A laser scanner looks out of the front of a serving robot and has to be held level on the frame. Take the scanner's axis and the underside of its foot as datum.

- Scanner: 50 x 50 mm foot, 160 g, M3 threads at (20, 20) and (-20, -20).
- Frame: two posts whose front faces lie 32 mm behind the axis, with M4 threads 72 mm to each side, 15 mm above the foot.
- Above: a light funnel begins 41 mm up.
- Below: the waist cover's upper edge is 7 mm down.
- Around: 28 mm ahead of the axis, the body cover leaves 75 mm to each side.

The place is dry and indoors. Five are needed a year.

A shelf with one upturned flange does the job, so this is a single piece of 2 mm aluminium 5052, laser-cut and bent once. At five a year it needs no tool of its own.

The flange is 160 mm wide and 28 mm high, and lies flat on both posts. Its two 4.5 mm holes are far enough above the bend to stay round. It ends 26 mm above the scanner's foot, well under the funnel. The shelf takes 2 of the 7 mm above the waist cover, which leaves room for the heads of the M3 screws underneath.

The shelf reaches 60 mm forward and narrows from 160 mm at the posts to 56 mm at the nose. A plain rectangle would be 80 mm to each side where the cover leaves only 75.

The scanner's 1.6 N hangs 32 mm from a bend as wide as the frame, so sag is far below anything that would tilt the beam.

The model, in build123d:

```python
"""Scanner bracket: x forward, y to the left, z up.

Its origin lies on the scanner's axis, at the shelf's underside, 2 mm below the scanner's foot.
"""

import math
from build123d import *

CLEAR = {3: 3.4, 4: 4.5, 5: 5.5, 6: 6.6}
POST_X = 82
POST_Y = 72
POST_W = 16
SHEET_T = 2
SCANNER_X = 122
SCANNER_FOOT = 269
SCANNER_SIZE = (50, 50, 41)
SCANNER_SCREWS = 40
SCANNER_FLANGE, SCANNER_SCREW_Z = 28, 284


def circle_of(pcd, count, start=0):
    return [(pcd / 2 * math.cos(a), pcd / 2 * math.sin(a)) for a in (math.radians(start + 360 * k / count) for k in range(count))]


def channel(width, height, t):
    """The section of a U bent from sheet, inside radius t, its web on the origin."""
    with BuildSketch(mode=Mode.PRIVATE) as bent:
        with Locations((0, height)):
            RectangleRounded(width + 2 * t, 2 * height, 2 * t)
            RectangleRounded(width, 2 * (height - t), t, mode=Mode.SUBTRACT)
            Rectangle(2 * width, 2 * height, align=(Align.CENTER, Align.MIN), mode=Mode.SUBTRACT)
    return bent.sketch


POST_FACE_X, POST_FACE_Y = POST_X + POST_W / 2, POST_Y + POST_W / 2
SCANNER_HOLES = circle_of(SCANNER_SCREWS * math.sqrt(2), 2, 45)

back, nose = POST_FACE_X - SCANNER_X, SCANNER_SIZE[0] / 2 + 3
with BuildPart() as bracket:
    with BuildSketch(Plane.XZ):
        with Locations((back + SHEET_T + 50, 0)):
            add(channel(100, SCANNER_FLANGE, SHEET_T))
    extrude(amount=POST_FACE_Y, both=True)
    with BuildSketch() as plan:
        Polygon((back, -POST_FACE_Y), (back + 16, -POST_FACE_Y), (nose, -nose), (nose, nose), (back + 16, POST_FACE_Y), (back, POST_FACE_Y), align=None)
        fillet(plan.vertices().filter_by(lambda v: v.X > back + 1), 6)
        with Locations(*SCANNER_HOLES):
            Circle(CLEAR[3] / 2, mode=Mode.SUBTRACT)
    extrude(amount=SCANNER_FLANGE, mode=Mode.INTERSECT)
    with BuildSketch(Plane.YZ.offset(back)):
        with Locations(*[(side * POST_Y, SCANNER_SCREW_Z - SCANNER_FOOT + SHEET_T) for side in (-1, 1)]):
            Circle(CLEAR[4] / 2)
    extrude(amount=SHEET_T, mode=Mode.SUBTRACT)

result = bracket.part
```
